A light robot turns by dragging its wheels sideways, so its tyres must grip indoor floors and still stay on.

- Rim: a channel 48.6 mm in diameter and 22.4 mm wide, sloping up at each side to flanges 52.5 mm in diameter and 1 mm thick. The rim is 25 mm wide overall.
- The axle stands 33.5 mm above the floor.
- Load: 2.0 N upward and 1.6 N sideways.
- Fitted by hand over the flange, without glue.
- At most 20 g.
- Dry floors, with some dust.
- 40,000 a year.

Natural rubber grips well and stretches far enough to pass the flange: from 47.5 to 52.5 mm is 10.5%. Once seated, the beads stay 2.3% stretched in the channel, which holds them without glue. A rebate at each side fits round the flange.

The axle height gives 67 mm outside. Solid, the tyre would take about 38 cm³ of rubber. Hollow and open toward the rim, it takes about 15 cm³, or some 15 g. The tread is 2.2 mm thick between its grooves and the sidewalls 2.8 mm, enough for 2 N without air.

The crown is slightly domed and the shoulders slope by 20°, so the edges don't catch when the wheel slides sideways. Five ring grooves, 0.35 mm deep, and 45 wavy cross grooves, 0.6 mm deep, give dust somewhere to go.

It is pressed round a core and stripped off through the open side; segments form the tread.

CAD program (build123d, mm):

```python
"""Tyre. A hollow tyre whose beads sit in the rim's channel, drawn into the seat by what they stretch."""

import math
from build123d import *
from build123d import SkipClean

DRAFT = 1
OVERRUN = 0.2  # of a cutting body past the face that it cuts
TYRE_D = 67
WHEEL_W = 25
SHOULDER_R, SHOULDER_SLOPE = 2.6, 20
TYRE_WALL, TYRE_STRETCH = 2.2, 0.55
RING_GROOVES, CROSS_GROOVES = (-7.7, -3.5, 0, 3.5, 7.7), 45
GROOVE_W, GROOVE_DEPTH, RING_DEPTH, GROOVE_WAVE = 0.7, 0.6, 0.35, 2.4
RIM_D = 52.5
RIM_SEAT_D, RIM_WALL, FLANGE_T = 48.6, 1.3, 1


def lean(height, angle=DRAFT):
    """How far a drafted wall moves over its height."""
    return height * math.tan(math.radians(angle))


RIM_FACE = WHEEL_W / 2
TYRE_SIDE = RIM_FACE - 0.1
BEAD_R, BEAD_Z = RIM_SEAT_D / 2 - TYRE_STRETCH, TYRE_SIDE - TYRE_WALL - 0.6


def crowned(depth, side=TYRE_SIDE, shoulder=0):
    """The tyre's section up to a depth under the crown, filled to the axis."""
    top = TYRE_D / 2 - depth
    edge = math.sqrt(top ** 2 - side ** 2)  # the crown is a zone of a sphere
    with BuildSketch(Plane.XZ) as section:
        with BuildLine():
            Polyline((edge, side), (0, side), (0, -side), (edge, -side))
            ThreePointArc((edge, -side), (top, 0), (edge, side))
        make_face()
        if shoulder:
            fillet(section.vertices().group_by(Axis.X)[-1], shoulder)
    return section.sketch


def tread_section():
    """The crown between the outer ring grooves, and a sloping, rounded shoulder on each side."""
    z = RING_GROOVES[-1]
    r = math.sqrt((TYRE_D / 2) ** 2 - z ** 2)
    edge = r - lean(TYRE_SIDE - z, SHOULDER_SLOPE)
    with BuildSketch(Plane.XZ) as section:
        with BuildLine():
            Polyline((r, z), (edge, TYRE_SIDE), (0, TYRE_SIDE), (0, -TYRE_SIDE), (edge, -TYRE_SIDE), (r, -z))
            ThreePointArc((r, -z), (TYRE_D / 2, 0), (r, z))
        make_face()
        fillet(section.vertices().group_by(Axis.X)[1], SHOULDER_R)
    return section.sketch


def cross_groove():
    """One S-shaped groove, on +X."""
    side = TYRE_SIDE + 0.4
    with BuildPart() as groove:
        with BuildSketch(Plane.YZ.offset(RIM_D / 2)):
            with BuildLine():
                ends = []
                for shift in (GROOVE_W / 2, -GROOVE_W / 2):
                    ends.append([(shift - way * GROOVE_WAVE, way * side) for way in (1, -1)])
                    for way, end in zip((1, -1), ends[-1]):
                        TangentArc(end, (shift, 0), tangent=(0, -way))
                for pair in zip(*ends):
                    Line(*pair)
            make_face()
        extrude(amount=TYRE_D / 2 - RIM_D / 2 + 1)
        revolve(crowned(GROOVE_DEPTH, side + OVERRUN), Axis.Z, mode=Mode.SUBTRACT)
    return groove.part


lip = RIM_D / 2 - TYRE_STRETCH
with BuildPart() as ring_grooves:
    with BuildSketch(Plane.XZ):
        with Locations(*[(TYRE_D / 2, z) for z in RING_GROOVES]):
            Rectangle(TYRE_D / 4, GROOVE_W)
    revolve(axis=Axis.Z)
    revolve(crowned(RING_DEPTH), Axis.Z, mode=Mode.SUBTRACT)
with SkipClean(), BuildPart() as tyre:
    revolve(tread_section(), Axis.Z)
    revolve(crowned(TYRE_WALL, BEAD_Z, SHOULDER_R / 2), Axis.Z, mode=Mode.SUBTRACT)
    with BuildSketch(Plane.XZ):
        rebate = [(BEAD_R, RIM_FACE - RIM_WALL), (lip, RIM_FACE - FLANGE_T), (lip, RIM_FACE), (0, RIM_FACE)]
        Polygon(*[(r, -z) for r, z in reversed(rebate)], *rebate, align=None)
    revolve(axis=Axis.Z, mode=Mode.SUBTRACT)
    add(ring_grooves.part, mode=Mode.SUBTRACT)
    with PolarLocations(0, CROSS_GROOVES):
        add(cross_groove(), mode=Mode.SUBTRACT)

result = tyre.part
```
